Behind the rear bearing of a small flat motor, a wave washer of Ø5.8 with a 4.4 mm bore must be left exactly 0.16 mm of height to push with 3.8 N, although the parts around it vary by several tenths from motor to motor. What you design takes up the difference: it lies under the washer on the floor of a Ø6.01 pocket, which has a Ø4.5 opening in the middle, and usually has to fill 0.2 mm, but anything from 0.05 to 0.7 mm may be called for. The bearing's inner ring, Ø3.8, turns just above and must not be touched; 10,000 motors are built a year.

No fixed part can take up tenths of a millimetre and leave a spring 0.16 mm, so this is a flat ring made in graded thicknesses and picked after the motor's parts have been gauged. The usual one is 0.2 mm. Steps of 0.025 mm keep the washer within about 0.013 mm of its height, and two rings can be stacked for the thick end of the range.

Stainless 301 is sold as hard, accurately rolled strip, so the thickness comes from the strip and not from machining. It also bears the washer's crests without denting. One two-station die set pierces and blanks the rings, but its blanking punch and piercing bush are changed between thin and thick grades: the cutting clearance should be about 5% of the strip a side, which is 0.0025 mm at 0.05 mm and 0.035 mm at 0.7 mm. Tumbling removes the burr, which would otherwise add to the thickness.

The outside is Ø5.9, which drops into the pocket with 0.11 mm of play. The bore is 4.4 mm, like the washer's, so the washer is supported over its full width, and the inner ring is cleared by 0.3 mm a side.

The part in build123d (millimetres):

```python
"""Small shim."""

from types import SimpleNamespace
from build123d import *

SHIM_T, SHIM_PLAY = 0.2, 0.1  # the usual shim; the grades make 0.05 to 0.7 in steps of 0.025
SMALL_W = 28
SCREW_SQUARE = 23
SMALL = SimpleNamespace(
    name="Small", thickness=9.4, front_h=4.1, rear_h=4.1, edge=0.35,
    shaft_d=3, shaft_out=8.6, centre_d=1.3, centre_mouth=1.8, centre_depth=2.5, opening=5,
    screws=[(x * SCREW_SQUARE / 2, y * SCREW_SQUARE / 2) for x, y in ((1, 1), (-1, 1), (-1, -1), (1, -1))], screw_hole=2.2,
    guide_w=8, guide_top=19.9, lead_pitch=1.25, colours=("#27428f", "#e0622a", "#b3161c", "#e2c04a"),
    # stator
    iron="electrical steel M270-35A", stack_at=2.95, sheet=0.35, stator_d=32.5, first_pole=135, pole_teeth=5, pole_w=2.2, shoe_back=8.9, yoke=12.5, slot_corner=2, tooth_depth=0.45,
    # five layers, 20 mm a turn: 3.7 ohm and 0.9 mH a phase
    wire=0.15, wire_d=0.17, turns=47, amps=0.5, ohms=3.7, notch_w=2, coil_grams=0.15,
    # rotor and bearings
    rotor_d=16, core_sheets=4, magnet_d=14, magnet_t=0.6, magnet_grams=0.33, hub_d=10, hub_flat=4.65, hub_recess=8.4,
    bearing="MR63ZZ", bearing_d=6, bearing_w=2.5, inner_ring=3.8, outer_ring=5.2, ring_grams=(0.08, 0.18), rear_opening=4.5,
    rear_lip=0.6, front_lip=0.6, boss_d=7.6, pad_d=15.5, pad_t=1.8,
    # wave washer: 3.8 N as fitted; 0.06 further it lies flat, at 6.6 N and 1,250 MPa, and takes no set
    washer_bore=4.4, washer_strip=0.1, washer_free=0.24, washer_room=0.16,
    # limits of seat (N7) and pocket (H7); the stack's bore is ground to size
    seat_band=(-0.013, 0.012), pocket_band=(-0.01, 0.002), bore_over=0,
    # films, board and the foot of the lead guide
    film_d=23.8, film_bore=17.6, board_from=12.5, board_to=16.8, lead_row=15.65, pad_l=1.3, lands=[(3, 13.4), (3, 15)], lead_z=3.45,
    guide_back=2.1, guide_foot=14.05, sleeve_from=17.9, hook_top=16.9, hook_w=9.6,
    holding=0.0098, grams=28, load_kg=0.03, side_load=4,
)
SMALL_AT, SMALL_TURNED = (-21.5, -38), 3
SMALL.frame = Pos(*SMALL_AT, SMALL_W / 2) * Rot(0, 0, SMALL_TURNED) * Rot(90, 0, 0) * Pos(0, 0, -SMALL.thickness)
SMALL.droop, SMALL.plug_at = 137, 32
SMALL.lead_way = [(-0.6, 24, 0), (-0.5, 28, 0.5), (0.5, 31.5, 3), (1.5, 32, 8), (0.5, 26, 14), (-0.8, 17, 16), (0, 0, 17), (0, -9, 21)]
outside = SMALL.bearing_d - SHIM_PLAY
bore = SMALL.washer_bore
thickness = SHIM_T

with BuildPart() as ring:
    with BuildSketch():
        Circle(outside / 2)
        Circle(bore / 2, mode=Mode.SUBTRACT)
    extrude(amount=thickness)

result = ring.part
```
